A small video camera is clamped between two upright plates, and its tilt is set by hand. You are designing the piece on the outside of each plate, through which the clamping screw pulls.

Work from the plate's outer face, on the camera's pivot axis. The plate is 2 mm thick and has an opening of 8 x 14 mm with 3 mm corners, centred on the axis. Against its inner face lies a pad with a pocket of the same outline, 1.6 mm deep. The camera's M2 thread begins 5.1 mm in and is 4.5 mm deep.

The screw is M2 x 8 with a head 3.8 mm across and 2 mm high, over a wave washer 5 mm across and 0.5 mm thick. The head shouldn't stick out. The clamping force must go into the plate. The camera weighs 7.5 g; expect vibration and crashes. We need 600 a year.

I print this in PETG, which is rigid enough for an M2 screw and needs no tool.

A flange 1 mm thick, 16.4 x 24 mm, spreads the screw's pull over the plate. From it a boss of 7.6 x 13.6 mm passes through the opening with 0.2 mm play all round. Because the boss is oblong, the cheek can't turn when the screw is tightened.

The boss is 3.3 mm long. Plate and pocket together are 3.6 mm deep, so it stops 0.3 mm short of the pocket's floor. If it touched, the screw would clamp cheek against pad and leave the plate loose.

A well, 5.4 mm across and 2.5 mm deep, takes washer and head, which ends flush with the outer face. That leaves 1.8 mm of plastic under the washer and puts 3.9 mm of screw into the camera's 4.5 mm thread. The flange's outer edge has a 0.4 mm chamfer.

The part in build123d (millimetres):

```python
"""Camera cheek. Plugs through a side plate into the camera pad, and stops short in it, so that the screw clamps the plate; z = 0 is the cheek's own outer face, 1 mm outside the plate's, and z runs inward."""

from build123d import *

PLATE = 2
M2_HOLE = 2.2
CHEEK_T, CHEEK_BOSS, CHEEK_PLAY = 1, (8, 14), 0.2
PAD_SOCKET = 1.6
CHEEK_WELL = 2.5
WASHER = (2.2, 5, 0.5)
PRINT_PLAY = 0.3


def mirrored(right):
    """A whole outline from its right half, which runs from -y to +y."""
    return [*right, *((-p[0], *p[1:]) for p in reversed(right) if p[0])]


def rounded(corners, radius):
    """A polygon with its corners rounded."""
    area = sum(a[0] * b[1] - a[1] * b[0] for a, b in zip(corners, [*corners[1:], corners[0]]))
    face = Face(Wire.make_polygon(corners if area > 0 else corners[::-1]))
    return face.fillet_2d(radius, face.vertices())


with BuildPart() as cheek:
    extrude(rounded(mirrored([(4.8, -12), (8.2, -4), (8.2, 4), (4.8, 12)]), 4), CHEEK_T)
    chamfer(cheek.edges().group_by(Axis.Z)[0], 0.4)
    with BuildSketch():
        RectangleRounded(*(size - 2 * CHEEK_PLAY for size in CHEEK_BOSS), 3 - CHEEK_PLAY)
    extrude(amount=CHEEK_T + PLATE + PAD_SOCKET - PRINT_PLAY)
    with Locations(Rot(180, 0, 0)):
        CounterBoreHole(M2_HOLE / 2 + 0.1, WASHER[1] / 2 + 0.2, CHEEK_WELL)

result = cheek.part
```
